Circuit boards stand close to the drive wheels of an indoor robot, and this guard keeps what the tyre throws up off them. The datum is the floor plate's top, on the tyre's middle plane and over its axle: the tyre, 165 mm in diameter and 50 wide, has its axle 13.5 below, rises 17 and drifts up to 6 lengthwise, and comes up through an opening 182 long and 60 wide. A suspension arm's outer face lies 32 inboard, the edge of the outer shell's flange 23 outboard at a height of 86 to 89, and a ceiling 115 above. There is no load but vibration; 300 a year.

A guard without load can be thin: 1.5 mm aluminium 5052, laser cut and bent four times into a hat.

Inside, the hat is 182 mm long, flush with the plate's opening, which leaves 8.5 mm at each end of the tyre for its 6 mm of drift. The raised tyre's top stands 82.5 - 13.5 + 17 = 86 above the plate. The hat is 91 high inside, so 5 mm remains.

Its width is what the neighbours leave. At 46 mm, set 6 inboard of the tyre's middle, it ends 3 mm from the arm and 6 from the shell's flange. The outer 8 mm of tyre stay uncovered, on the side away from the boards.

Feet of 18 mm, fore and aft, take two M4 screws each, 24 apart, clear of the bends. The sides stay open, which saves corner joints.

CAD program (OpenSCAD, mm):

```openscad
// Wheel arch. x = 0 is its own middle, 6 inboard of the tyre's; y = 0 is over the axle, z = 0 on the floor plate's top.

$fn = 96;

SIDES = [1, -1];

function quad(x, y, about = [0, 0]) =
    [for (b = SIDES, a = SIDES) [about[0] + a * x, about[1] + b * y]];

CLEAR_4 = 4.5;
WHEEL_OPENING = [60, 182];
ARCH_W = 46;
ARCH_H = 91;
ARCH_FLANGE = 18;
ARCH_HOLES = quad(12, 102);
THIN_T = 1.5;
eps = 0.1;

// The area under a hat, its top corners rounded by top and the corners at its foot by foot.
// The brim runs on past the flanges, to be trimmed.
module under_hat(span, rise, flange, lift, top, foot) {
    offset(r = -foot) offset(delta = foot)
        offset(r = top) offset(delta = -top)
            union() {
                translate([-span / 2 - lift, -flange])
                    square([span + 2 * lift, flange + rise + lift]);
                translate([-span / 2 - 2 * flange, -flange])
                    square([span + 4 * flange, flange + lift]);
            }
}

// The section of a hat in sheet of thickness t, with bends of inside radius r.
module hat_section(span, rise, flange, t, r) {
    intersection() {
        difference() {
            under_hat(span, rise, flange, t, r + t, r);
            under_hat(span, rise, flange, 0, r, r + t);
        }
        translate([-span / 2 - flange, -eps])
            square([span + 2 * flange, rise + t + 2 * eps]);
    }
}

module holes(points, d, t) {
    for (p = points)
        translate([p[0], p[1], -eps])
            cylinder(d = d, h = t + 2 * eps);
}

difference() {
    rotate([90, 0, 90])
        linear_extrude(height = ARCH_W, center = true)
            hat_section(WHEEL_OPENING[1], ARCH_H, ARCH_FLANGE, THIN_T, THIN_T);
    holes(ARCH_HOLES, CLEAR_4, THIN_T);
}
```
